This removable side of a treatment cart covers the electrics and carries two controls; 200 are needed a year. With y toward the rear from a plane 19 mm ahead of the cart's middle and z from the floor, it lies on steel posts at y −236, −60 and 235 and fills an opening with corners (−250.5, 115), (−250.5, 692.3, radius 70.5), (−128.2, 783.4, radius 60.5), (256, 803.5) and (256, 115); M4 screws enter the posts at y −60 and 235, z 160 and 300, and at y −236, z 160, 320 and 480, and 20 × 3 mm magnets grip them at (−60, 730), (235, 730) and (235, 600). A stop button and a selector, both for 22 mm holes, sit at (−106, 745) and (0, 745), a bonded grip cup opens 128 × 42 mm at (−163, 669), tilted 42 degrees, two hooks bonded inside, with 12 mm lips behind the posts at (−60, 669) and (−236, 575), take a pull on the grip, and a fan draws up to 120 m³/h past supplies at z 115 to 255 and a controller at z 460 to 505.

The panel is flat, so I rout it from 5 mm ABS sheet, with no mould. It is machined inside up, because the magnets' pockets are on that face. They are 3 mm deep and leave 2 mm of plastic, so the outside stays whole.

The outline keeps 0.5 mm from the skin in front and above and 1 mm from the rear cover. The lower edge is at z = 117, 2 mm clear of what lies below. Seven 5.5 mm holes take the M4 screws with room for error. Above them the magnets only keep the sheet against the posts; a pull on the grip goes through the two hooks into the frame. To free their lips the panel slides 12 mm to the rear, so the rear cover and the filter door above it come off first.

The controls get 22.5 mm holes. The stop button sits 31 mm from the edge of a post, which backs the sheet when it is struck.

Ten slots of 80 × 6 mm let the air in, five beside the supplies and five beside and just above the controller. Together they open about 4,700 mm², so even the fan's full 120 m³/h passes at 7 m/s.

The part in build123d (millimetres):

```python
"""Left panel. The program's x is the cart's y, its y is the height above the floor, and its z runs from the panel's outside (0) to its inside."""

import math
from collections import namedtuple
from build123d import *

POD_AT = (0, -236, 792)
STOP_D = 22
PANEL = 5
PANEL_OUTLINE = ((-250, 0), (-250, 692, 70), (-128, 783, 60), (255, 803, 4), (255, 0))
GRIP_AT = (-163, 669)
GRIP = (128, 42)
GRIP_TILT = 42
HOLDER_AT = (186, 615)
HOLDER_SCREWS = (76, 112)
SOCKET_AT = (176, 596)
CASTOR_HEIGHT = 100
BASE_PLATE = (352, 690, 15)
POST_ROWS = (-60, 235)
FLOOR = CASTOR_HEIGHT + BASE_PLATE[2]
HEM, MAGNETS = FLOOR + 2, ((0, 730), (1, 730), (1, 600))  # a magnet's row of posts and height
FRONT_ROW = POD_AT[1]
POST_SCREWS, FRONT_POST_SCREWS = (160, 300), (160, 320, 480)
PANEL_SCREWS = [(y, z) for y in POST_ROWS for z in POST_SCREWS] + [(FRONT_ROW, z) for z in FRONT_POST_SCREWS]
AIR_INLETS, AIR_INLET = [(-150, low + 14 * k) for low in (190, 478) for k in range(5)], (80, 6)  # in the left panel, beside the supplies and the controller
STOP_AT = (-106, 745)
RELEASE_AT = (0, 745)
PITCH = {2: 0.4, 2.5: 0.45, 3: 0.5, 4: 0.7, 5: 0.8, 6: 1, 8: 1.25, 12: 1.75}
CORE = {2: 1.6, 2.5: 2.05, 3: 2.5, 4: 3.3, 5: 4.2, 6: 5, 8: 6.8, 12: 10.2}
CLEAR = {2.5: 2.9, 3: 3.4, 4: 4.5, 5: 5.5, 6: 6.6, 8: 9}
UP = (0, 0, 1)
FOOT = (Align.CENTER, Align.CENTER, Align.MIN)
Bore = namedtuple("Bore", "at way d depth kind blind sink", defaults=("drill", False, 0))  # kind: drill, tap, fine (tapped, pitch 1) or ream; sink: a countersink's diameter


def drill_size(hole):
    return {"drill": hole.d, "tap": CORE.get(hole.d), "fine": hole.d - 1, "ream": round(hole.d - 0.2, 1) if hole.d < 13 else round(hole.d) - 0.5}[hole.kind]


def drilled_depth(hole):
    """A blind hole is drilled past its thread or its reamed part."""
    return hole.depth + (hole.blind and {"drill": 0, "tap": 1.6 * PITCH.get(hole.d, 0), "ream": 0.6}[hole.kind])


def drill(holes):
    """Cuts holes out of the part that is being built. Threads are plain, at their major diameter."""
    tools = []
    for h in holes:
        r, tip = h.d / 2, drill_size(h) / 2
        mouth = [(h.sink / 2, -1), (h.sink / 2, 0), (r, h.sink / 2 - r)] if h.sink else [(r, -1)]
        deep = drilled_depth(h)
        end = [(r, h.depth), *[(tip, h.depth), (tip, deep)] * (tip < r), (0, deep + tip * math.tan(math.radians(20)))] if h.blind else [(r, h.depth + 1), (0, h.depth + 1)]
        shape = Face(Wire.make_polygon([(x, 0, z) for x, z in ((0, -1), *mouth, *end)]))
        tools.append(Solid.revolve(shape, 360, Axis.Z).moved(Plane(h.at, z_dir=h.way).location))
    add(tools, mode=Mode.SUBTRACT)


def outline(*corners, plane=Plane.XY):
    """A sketch through corners (u, v). A third number rounds the corner, or chamfers it if it is negative."""
    with BuildSketch() as sketch:
        Polygon(*[c[:2] for c in corners], align=None)
        for u, v, size in (c for c in corners if len(c) > 2 and c[2]):
            corner = sketch.vertices().sort_by_distance((u, v, 0))[0]
            fillet(corner, size) if size > 0 else chamfer(corner, -size)
    face = sketch.face()
    return plane * (face if face.normal_at().Z > 0 else -face)


def pierced(face, *cuts):
    """The sketch with round holes (x, y, diameter)."""
    with BuildSketch() as sketch:
        add(face)
        for x, y, d in cuts:
            with Locations((x, y)):
                Circle(d / 2, mode=Mode.SUBTRACT)
    return sketch.sketch


def panel_outline(play=0):
    """A side panel in y and z."""
    with BuildSketch() as sketch:
        add(outline(*[(y, z or HEM, *r) for y, z, *r in PANEL_OUTLINE]))
        if play:
            offset(amount=play)
    return sketch.sketch


def grip_outline(play=0):
    with BuildSketch() as sketch:
        SlotOverall(GRIP[0] + 2 * play, GRIP[1] + 2 * play)
    return sketch.sketch


def panel_face(right):
    """The face as seen from the cart's right, which is this panel's inside."""
    with BuildSketch() as sketch:
        add(panel_outline())
        add(Pos(*GRIP_AT) * Rot(0, 0, GRIP_TILT) * grip_outline(), mode=Mode.SUBTRACT)
        if not right:
            with Locations(*AIR_INLETS):
                SlotOverall(*AIR_INLET, mode=Mode.SUBTRACT)
    return pierced(sketch.sketch, *[(*at, CLEAR[5]) for at in PANEL_SCREWS])


def panel_holes(right):
    holder = [Bore((HOLDER_AT[0], HOLDER_AT[1] + z, 0), UP, CLEAR[3], PANEL) for z in HOLDER_SCREWS]
    return holder + [Bore((*SOCKET_AT, 0), UP, 12.5, PANEL)] if right else [Bore((*at, 0), UP, STOP_D + 0.5, PANEL) for at in (STOP_AT, RELEASE_AT)]


MAGNET = (20, 3)
right = False

with BuildPart() as piece:
    extrude(panel_face(right), PANEL)
    with Locations(*[(POST_ROWS[row], z, 0 if right else PANEL - MAGNET[1]) for row, z in MAGNETS]):
        Cylinder(MAGNET[0] / 2 + 0.1, MAGNET[1], align=FOOT, mode=Mode.SUBTRACT)
    drill(panel_holes(right))

result = piece.part
```
